The cover closes a small oil tank and carries its filler opening. Datum: the tank's rim and the vertical axis through its centre.
- Rim: 70 mm square, but with sides that lean in by 0.6° to 68.6 mm across the front; corners rounded 5 mm at the back and 3 mm at the front; wall 2.8 mm, four M3 threads on a 60.5 mm square.
- Gasket: 2 mm thick and 1.8 mm wide, starting 1.0 mm in from the edge and passing inside the screws. It is to be squeezed to 1.6 mm.
- Filler cap: M48 x 1.5 internal thread, needing 7 mm of thread. Its skirt hangs 9 mm below the filler's top. A flat gasket, 47 x 31 mm, seals on that top.
- Strainer: flange 36 x 1.5 mm, to lie flush with the filler's top; body 29 mm across, hanging 45 mm below the flange. A bolt head stands 34 mm below the rim.
- Air must replace the oil drawn off while the cap is shut; splashed coolant must stay out.
- 10,000 units a year.

The strainer sets the height. Its flange must sit at least 45 − 34 = 11 mm above the rim. A 4.5 mm plate with a 10 mm neck puts it at 13 mm, 2 mm clear of the bolt, and leaves the cap's skirt 1 mm off the plate.

A380 is die cast with 2° of draft on the plate's edge; the neck is then turned and threaded. The neck's wall is 3.5 mm, with a recess for the strainer's flange.

The gasket lies in a groove 1.6 mm deep. The 1 mm lip outside it lands on the rim, so the squeeze is fixed at 20% whatever the screw torque. Countersinks sink the screw heads.

For air, a notch 2 x 2 mm crosses the neck's rim and passes 0.5 mm under the strainer's flange. A flute down the thread leads it out beneath the cap's skirt, where splash from above cannot fall in.

The model, in CadQuery:

```python
"""Top cover."""

from math import radians, sqrt, tan
import cadquery as cq

MOUTH = 70
SIDE_DRAFT = 0.6
DRAFT = 2
FRONT_R = 3
BACK_R = 5
BLEND = 1.2
M3_CLEAR = 3.4
COVER_T, COVER_LIP, COVER_R = 4.5, 1, 1
GASKET_SET = 1.6
GASKET_R = 2
GASKET_GROOVE_W, GASKET_FENCE = 2.7, 1.5  # the groove and its inner wall
COVER_SCREWS, COVER_CSK, CORNER_LAND = 60.5, 6.8, 1.8
NECK_D = 48
NECK_PITCH = 1.5
NECK_H = 10
NECK_WALL = 3.5
VENT_W, VENT_H, VENT_FLUTE_D = 2, 2, 2.6  # air comes in under the cap's skirt
BASKET_FLANGE_D = 36
BASKET_FLANGE_T = 1.5
BASKET_PLAY = 0.4
BASKET_TOP_D = 26
BASKET_WALL = 1.5


def slope(angle):
    return tan(radians(angle))


PARTING_Y = BACK_R - MOUTH / 2
CORNER_SCREWS = [(x * COVER_SCREWS / 2, y * COVER_SCREWS / 2) for x in (-1, 1) for y in (-1, 1)]
NECK_LEAD = 0.7 * NECK_PITCH
BASKET_D = BASKET_TOP_D + 2 * BASKET_WALL


def outline(inset=0):
    """The tank's section at its mouth; the sides lean in from the parting line."""
    half = MOUTH / 2 - inset
    back, front = (half - (y - PARTING_Y) * slope(SIDE_DRAFT) for y in (-half, half))
    return cq.Sketch().polygon([(-back, -half), (back, -half), (front, half), (-front, half), (-back, -half)])


def inner_outline(inset, corner_r):
    """The section further in, which passes inside the cover's screws."""
    across = COVER_SCREWS * sqrt(2) - 2 * (CORNER_LAND + inset)
    return outline(inset).rect(across, across, angle=45, mode="i").vertices().fillet(corner_r).reset()


def gasket_step(inset):
    return cq.Workplane("XY").placeSketch(inner_outline(inset, GASKET_R)).extrude(GASKET_SET)


def vent():
    """A notch across the neck's rim, under strainer and gasket, and a flute down its thread."""
    flute = cq.Solid.makeCone(
        VENT_FLUTE_D / 2, VENT_FLUTE_D / 2 + NECK_H * slope(DRAFT), NECK_H, cq.Vector(0, NECK_D / 2, COVER_T)
    )
    notch = cq.Workplane("XY", origin=(0, (NECK_D + BASKET_D) / 4, COVER_T + NECK_H - VENT_H)).box(
        VENT_W, (NECK_D - BASKET_D) / 2, VENT_H, centered=(True, True, False)
    )
    return notch.union(cq.Workplane(obj=flute))


top, inside, hole = COVER_T + NECK_H, NECK_D / 2 - NECK_WALL, BASKET_D / 2 + BASKET_PLAY
seat, seat_r = top - BASKET_FLANGE_T, BASKET_FLANGE_D / 2 + BASKET_PLAY

plate = outline().vertices("<Y").fillet(BACK_R).reset().vertices(">Y").fillet(FRONT_R).reset()
cover = cq.Workplane("XY").placeSketch(plate).extrude(COVER_T, taper=DRAFT).faces(">Z").edges().fillet(COVER_R)

# the gasket's groove, and the hollow inside its fence
groove = (
    gasket_step(COVER_LIP)
    .cut(gasket_step(COVER_LIP + GASKET_GROOVE_W))
    .union(gasket_step(COVER_LIP + GASKET_GROOVE_W + GASKET_FENCE))
)
cover = cover.cut(groove)

neck = (
    cq.Workplane("XY", origin=(0, 0, COVER_T))
    .circle(NECK_D / 2)
    .extrude(NECK_H)
    .faces(">Z")
    .edges()
    .chamfer(NECK_LEAD)
)
cover = cover.union(neck)

bore = (
    cq.Sketch()
    .polygon([(0, 0), (inside + 0.3, 0), (inside - 0.4, seat - 2), (hole + 0.2, seat - 2), (hole, seat), (seat_r, seat),
              (seat_r + 0.2, top), (0, top), (0, 0)])
    .vertices(">>X[-2]")
    .fillet(BLEND)
    .reset()
)
cover = cover.cut(cq.Workplane("XZ").placeSketch(bore).revolve(360, (0, 0, 0), (0, 1, 0)))
cover = cover.cut(vent())

cover = (
    cover.copyWorkplane(cq.Workplane("XY", origin=(0, 0, COVER_T)))
    .pushPoints(CORNER_SCREWS)
    .cskHole(M3_CLEAR, COVER_CSK, 90)
)

result = cover
```
